- The cylinder of a rotary vane pump's first stage, 80 mm long between two flat plates.
- Positions are (side, height) from the shaft axis, in mm; the inlet side is positive.
- Steel rotor: 49.94 mm across, on the axis, 0.06 mm end play, 1,410 rpm. Two vanes with 10 mm stroke. The rotor must pass the top of the bore at 0.03 mm.
- Motor-end plate: inlet duct 20 mm at (26.5, 18); M6 screws at (±30, −35), (−30, 29) and (9, 31), reaching 10.5 mm in. Washers on its front start at heights 40 and −46.
- Far plate: gas passage 10 mm at (−18, 22); M6 screws at (±30, −35) and (±30, 29), also 10.5 mm in. An oil trough runs through its top, from −19 to 24 with its floor at height 31, and is closed off beyond the plate.
- A 4 mm air duct at (−33, 13) must run through.
- Two reeds, 12 mm wide, relieve the stage at high inlet pressure. They seat 32 mm above the axis and must stay under oil.
- 1 bar against vacuum; 20 to 70 °C in normal running. 3,000 a year.

Rotor and stroke fix the bore: 60 mm, centred 5 mm below the shaft. That leaves 30 − 5 − 24.97 = 0.03 mm at the top. The screws have 0.3 mm of play in the plates and can't hold that gap, so the piece is set on a 0.05 mm feeler over the rotor, which rests 0.02 mm low in its bushes, before they are tightened.

The piece is iron, sand cast round a core, then bored and honed. Aluminium would grow away from the steel rotor: 80 mm × 11 × 10⁻⁶ × 50 K adds 0.04 mm to an end play of 0.06 mm.

- **Inlet:** a 20 mm pocket runs 32 mm in and cuts the bore in a window of about 16 × 32 mm. That is 500 mm², more than the duct's 314 mm².
- **Outlets:** two 6 mm holes lead up to the reeds, just before the sealing line. A 10 mm pocket leads to the far plate.
- **Trough:** the reeds lie in a trough 5 mm deep, which holds oil over them. It stops 27 mm short of the motor end, clear of the screw at (9, 31), and runs on into the far plate's trough at the other.
- **Walls:** 12 mm above the bore for trough and reed threads, 10 mm at the sides, 8 mm below. The inlet pocket thins its side to 3 mm, which 1 bar across 20 mm bends with only 2 MPa.

CAD program (CadQuery, mm):

```python
"""First stator."""

from math import copysign, radians, tan

import cadquery as cq

PITCH = {4: 0.7, 6: 1}
M6_DEEP = 14
REED_TAP = 7
BORE_D = 60
OFFSET = 5
FIRST_L = 80
STACK_W = 80
STACK_TOP = 37
STACK_BOTTOM = -43
STACK_SCREWS = [(y, z) for z in (-35, 29) for y in (-30, 30)]
FIRST_SCREWS = [*STACK_SCREWS[:3], (9, 31)]
INLET, INLET_D, INLET_POCKET = (26.5, 18), 20, 32
FIRST_OUT = (-18, 22)
TRANSFER_D = 10
FIRST_POCKET = 8
BALLAST = (-33, 13)
BALLAST_D = 4
OUTLET_Y = -10
OUTLET_D = 6
OUTLET_DEEP = 12
REED_SEAT = 32
REED_SCREW_Y = 18
TROUGH_Y, TROUGH_END, TROUGH_R = (-19, 24), 13, 8  # keeps the reeds under oil at any level, and lines up their tails
FIRST_REEDS = (-26, -2)


def rear(x):
    """A face that looks toward the motor; its sketch axes are y and z."""
    return cq.Workplane("YZ", origin=(x, 0, 0))


def holes(plane, spots, d, depth):
    """Holes square to the plane; a negative depth goes against its normal."""
    return plane.pushPoints(spots).circle(d / 2).extrude(depth)


def tapped(plane, spots, d, depth):
    """A thread, with its core drilled two pitches further."""
    core_depth = depth + copysign(2 * PITCH[d], depth)
    return holes(plane, spots, d, depth).union(holes(plane, spots, core_drill(d), core_depth))


def core_drill(d):
    return round(d - PITCH[d] + 0.01, 1)


def waisted(length, width, top, bottom, waist, radius, draft):
    """A block whose section is widest on its parting line."""
    lean = tan(radians(draft))
    half = [(width / 2 - lean * (waist - bottom), bottom), (width / 2, waist), (width / 2 - lean * (top - waist), top)]
    return (
        rear(0)
        .polyline(half + [(-y, z) for y, z in reversed(half)])
        .close()
        .extrude(length / 2, both=True)
        .edges("|X and (<Z or >Z)")
        .fillet(radius)
    )


face = FIRST_L / 2
seat = cq.Workplane("XY", origin=(0, 0, REED_SEAT))

trough = (
    cq.Workplane("XY")
    .box(FIRST_L, TROUGH_Y[1] - TROUGH_Y[0], STACK_TOP - REED_SEAT, centered=False)
    .edges("|Z")
    .fillet(TROUGH_R)
    .translate((TROUGH_END - FIRST_L, TROUGH_Y[0], REED_SEAT))
)

result = (
    waisted(FIRST_L, STACK_W, STACK_TOP, STACK_BOTTOM, -OFFSET, 5, 1)
    .cut(holes(rear(-face), [(0, -OFFSET)], BORE_D, FIRST_L))
    .cut(trough)
    .cut(holes(seat, [(x, OUTLET_Y) for x in FIRST_REEDS], OUTLET_D, -OUTLET_DEEP))
    .cut(tapped(seat, [(x, REED_SCREW_Y) for x in FIRST_REEDS], 4, -REED_TAP))
    .cut(holes(rear(face), [INLET], INLET_D, -INLET_POCKET))
    .cut(holes(rear(-face), [FIRST_OUT], TRANSFER_D, FIRST_POCKET))
    .cut(holes(rear(-face), [BALLAST], BALLAST_D, FIRST_L))
    .cut(tapped(rear(face), FIRST_SCREWS, 6, -M6_DEEP))
    .cut(tapped(rear(-face), STACK_SCREWS, 6, M6_DEEP))
)
```
